Design the temperature knob for a mains heating tool, 10,000 a year. It goes on a thermostat spindle of 6 mm, 4.6 mm over its flat, whose end stands 17 mm out from the housing's flank. The flat is 12 mm long. A bought spring clip ring, 5 mm wide and 0.7 thick with a free bore of 9 mm, is there to keep the fit tight for years.

Turning takes up to 0.2 N m, with gloves on. The unit's own stops allow 270°, from 50 to 300 °C on an even scale. The fitter reads the setting against a mark on the flank that begins 19.5 mm from the spindle's axis, and must find 260 °C at once. At the 50 °C stop the spindle's flat faces this mark, and turning the knob clockwise raises the heat. A 2 mm steel sheet of a bench stand slides along the flank beneath the knob, so nothing may come closer to the flank than 2.5 mm.

The knob needs a springy hub and readable marks, so it is injection moulded in PA6 V0, unfilled so that the hub can flex. The D bore is 5.91 mm, 4.51 over its flat, which grips the spindle with 0.09 mm of interference. A 1.5 mm slit lets the 9.6 mm hub open, and the clip ring squeezes it shut again.

The spindle bottoms in the bore 14 mm above the knob's rim. That sets the rim 3 mm off the flank, clear of the stand's sheet.

The skirt is 37 mm across, so its edge ends about 1 mm from the index mark. Eleven ticks, 0.4 mm deep, stand 25 °C apart, and an arrowhead at 227° marks 260 °C. They are formed in the tool and can't rub off like print. The grip is 23 mm across at the top with twelve flutes for gloved fingers. A hollow round the hub keeps the walls even.

The part in CadQuery (millimetres):

```python
"""Knob. Z = 0 is its rim, 3 mm off the flank, and Z points away from the housing; the flat and the 50 degrees C tick lie toward +Y."""

from math import radians, sqrt, tan
import cadquery as cq

DRAFT = 1
DIAL_TURN = 270
SPINDLE_D = 6
SPINDLE_FLAT = 4.6
KNOB_D, KNOB_GRIP, KNOB_H, KNOB_FLOOR, KNOB_TICKS = 37, 23, 16, 14, 11  # the skirt stands 3 off the flank, clear of the stand
DIAL_RANGE, WELD_HEAT = (50, 300), 260  # degrees C
HUB_D = 9.6
HUB_MOUTH = 6
HUB_SLIT = 1.5
WELD_TURN = DIAL_TURN * (WELD_HEAT - DIAL_RANGE[0]) / (DIAL_RANGE[1] - DIAL_RANGE[0])


def peg(d, z0, z1, angle=DRAFT):
    """A round boss or hole, d across at z0 and wider by the draft toward z1."""
    height = abs(z1 - z0)
    cone = cq.Solid.makeCone(
        d / 2, d / 2 + height * tan(radians(angle)), height, cq.Vector(0, 0, z0), cq.Vector(0, 0, z1 - z0)
    )
    return cq.Workplane(obj=cone)


def flatted(plane, grow=0):
    """The D section of the spindle bore, larger by grow all round."""
    r = SPINDLE_D / 2 - 0.045 + grow
    flat = SPINDLE_FLAT - 0.045 - SPINDLE_D / 2 + grow
    x = sqrt(r**2 - flat**2)
    return plane.moveTo(-x, flat).threePointArc((0, -r), (x, flat)).close()


def knob_room():
    """What the core forms: the hollow round the slit hub, and the D bore for a 6 mm spindle, which bottoms in it."""
    bore_z = HUB_MOUTH + 1
    lead = 1.5
    bore = flatted(cq.Workplane("XY", origin=(0, 0, bore_z))).extrude(KNOB_FLOOR - bore_z)
    lead_in = flatted(cq.Workplane("XY", origin=(0, 0, bore_z - lead)), lead * tan(radians(20)))
    lead_in = flatted(lead_in.workplane(offset=lead)).loft(ruled=True)
    slit = (
        cq.Workplane("XY", origin=(0, 0, HUB_MOUTH))
        .rect(HUB_SLIT, HUB_D + 2)
        .extrude(KNOB_FLOOR - HUB_MOUTH, taper=0.6)
    )
    return (
        peg(KNOB_GRIP - 5.2, KNOB_FLOOR, 0, 2)
        .cut(peg(HUB_D, HUB_MOUTH, KNOB_FLOOR, 0.6))
        .union(bore.union(lead_in).union(slit))
    )


def knob_skin():
    skirt = 2.2
    flute = peg(4.6, skirt, KNOB_H, 2).val()
    flutes = (
        cq.Workplane("XY")
        .polarArray(KNOB_GRIP / 2 + 2.2, 0, 360, 12)
        .eachpoint(lambda loc: flute.moved(loc))
    )
    ticks = (
        cq.Workplane("XY", origin=(0, 0, skirt))
        .polarArray(KNOB_D / 2 - 2.6, 90, DIAL_TURN, KNOB_TICKS)
        .rect(3.4, 0.8)  # a tick every 25 degrees C
        .extrude(-0.4)
    )
    arrowhead = (
        cq.Workplane("XY", origin=(0, 0, skirt))
        .polarArray(KNOB_D / 2 - 3.6, 90 + WELD_TURN, 360, 1)
        .polygon(3, 4)  # an arrowhead marks the welding heat
        .extrude(-0.4)
    )
    return (
        peg(KNOB_GRIP, KNOB_H, 0, 2)
        .edges(">Z")
        .fillet(1.5)
        .cut(flutes)
        .union(peg(KNOB_D - 0.4, skirt, 0, 5))
        .cut(ticks)
        .cut(arrowhead)
    )


result = knob_skin().cut(knob_room())
```
